- Keeps air from leaking between a fixed base and a disc that turns below it, with up to 3,800 Pa of vacuum inside.
- Datum: the base's underside, on the disc's axis.
- Base: a ring groove from R53 to R55.6, between walls that stand 1.4 mm down from the underside. The seal is fixed here.
- Disc: a smooth flat acetal face 3.5 mm below the datum, out to R60. 70 rpm, both ways.
- Suction pulls base and disc a few tenths of a millimetre closer; drag must not jump when it does.
- Drag of about 0.1 N m is what the motor can spare.
- Water, window cleaner, lint, some grease. 100,000 seals a year.

A gap that changes while it turns needs a soft lip, not a squeezed ring. I press it in nitrile rubber, which stands grease and damp.

The foot is 2.5 mm wide, fills the groove with 0.05 mm to spare each side, and is bonded in. It ends flush with the groove's walls. When suction draws base and disc together, only the lip touches, and the drag stays low.

From the foot a lip about 0.8 mm thick slopes outward and down to R59.3, just inside the edge of the running face. It is moulded 0.5 mm lower than that face, so it starts with a light preload. Because it points outward, the outside air presses on its back and closes it harder as the vacuum rises.

At R59, 0.1 N m is 1.7 N of friction round the whole lip. I expect to meet that with grease; it is to be tested.

The model, in CadQuery:

```python
"""Rotary seal. The foot is bonded in the base's groove; the greased lip is drawn into the disc's land, and the vacuum draws it tighter.
The foot ends flush with the groove, so that only the lip touches when the suction draws the base toward the disc.
The datum, the base's underside, lies at z = 20 here, and the land, the disc's running face, at z = 16.5."""

import cadquery as cq

BASE_Z = 20
GROOVE_R, GROOVE_H = (53, 55.6), 1.4                                        # seat of the rotary seal
LAND_Z = 16.5
LIP_R, LIP_PRESS = 59.3, 0.5


def half_section(points):
    """A section in r, z."""
    return cq.Workplane("XZ").polyline(points).close()


inner, outer, heel, touch = GROOVE_R[0] + 0.05, GROOVE_R[1] - 0.05, BASE_Z - GROOVE_H, LAND_Z - LIP_PRESS

result = half_section([
    (inner, BASE_Z), (inner, heel), (inner + 1.8, heel - 0.5), (LIP_R - 0.5, touch),
    (LIP_R, touch), (LIP_R, touch + 0.7), (outer, heel), (outer, BASE_Z),
]).revolve(360, (0, 0, 0), (0, 1, 0))
```
